- Two of these, on opposite sides, pull a submerged pump's stack of chambers up against its cast head: 20,000 a year.
- The stack is 84 mm in diameter and ends below in a cup with an outer corner radius of 3 mm. Heights count from the cup's underside.
- The cup's floor is 1.5 mm thick. For each strap it has a slot 21.5 mm wide, from 33.1 to 38.5 mm from the axis.
- At the top the strap carries a tapped steel block, 15 mm wide, from 225.4 to 236.5 mm high, with its outer face 42 mm from the axis. A screw pulls the block upward, 37.5 mm from the axis.
- Each screw pulls 1,000 N. Liquid pressure pushes the stack apart with 845 N in all.
- Nothing may hang more than 10 mm below the cup.
- Must come off with hand tools. Coolant at 0 to 80 °C.

The strap must grip the cup from below and let go without tools at that end, so it is a flat strip with a hook. The hook's inner radius is 3 mm, the same as the cup's corner. Its tip passes through the slot and stands 4 mm above the cup's floor, so it cannot slide off sideways. The hook adds only 2.5 mm below the cup.

The section is 20 x 2.5 mm. In the hook, 1,000 N acts 4.25 mm from the middle of the leg: 1,000 x 4.25 / 20.8 + 20 = 224 MPa. Annealed 304 yields at about 205 MPa and would open. Quarter-hard strip has 515 MPa.

The upper end is the weaker point. The screw pulls 5.75 mm off the strip's middle, which gives up to 296 MPa beside the block's weld, where heat softens the metal. Softened right across to 205 MPa, the strip would yield there: 296 MPa is 44% too much. So the block is laser-welded only along its two upright sides, never across the strip. If 4 mm at each edge of the strip then goes soft, the 12 mm between can carry the pull alone: 1,000 x 5.75 / 12.5 + 33 = 493 MPa, under its 515. This is to be tested.

A progressive die cuts the strap lengthwise from the strip and curls the hook, which suits 20,000 a year. The hook is then bent across the grain; bent along it, quarter-hard metal cracks sooner at so small a radius. The program draws the strap alone, since the block is a piece of its own; its comments give the two welds and the grain's direction.

CAD program (OpenSCAD, mm):

```openscad
// Strap. Heights count from the hook's underside, 2.5 mm below the cup's underside.
// Quarter-hard 304 strip, with the grain along the strap's length.
// The block is laser-welded along its two upright sides only, so that the middle of the strip stays hard.

$fn = 96;

STACK_D = 84;
STRAP_W = 20;
STRAP_T = 2.5;
STRAP_TOP = 239;
HOOK_R = 3;
HOOK_H = 8;

y = (STACK_D + STRAP_T) / 2;
r = HOOK_R + STRAP_T / 2;
z = HOOK_R + STRAP_T;

function arc(radius, from, to) = [
    for (i = [0 : $fn / 2])
        let (a = from + (to - from) * i / ($fn / 2))
        [r - y + radius * cos(a), z + radius * sin(a)]
];

module strap_profile() {
    polygon(concat(
        arc(r + STRAP_T / 2, 180, 360),  // the hook wraps the cup's corner
        [[2 * r - y + STRAP_T / 2, HOOK_H], [2 * r - y - STRAP_T / 2, HOOK_H]],
        arc(r - STRAP_T / 2, 360, 180),
        [[-y + STRAP_T / 2, STRAP_TOP], [-y - STRAP_T / 2, STRAP_TOP]]
    ));
}

module strap() {
    rotate([90, 0, 90])
        linear_extrude(height = STRAP_W, center = true)
            strap_profile();
}

strap();
```
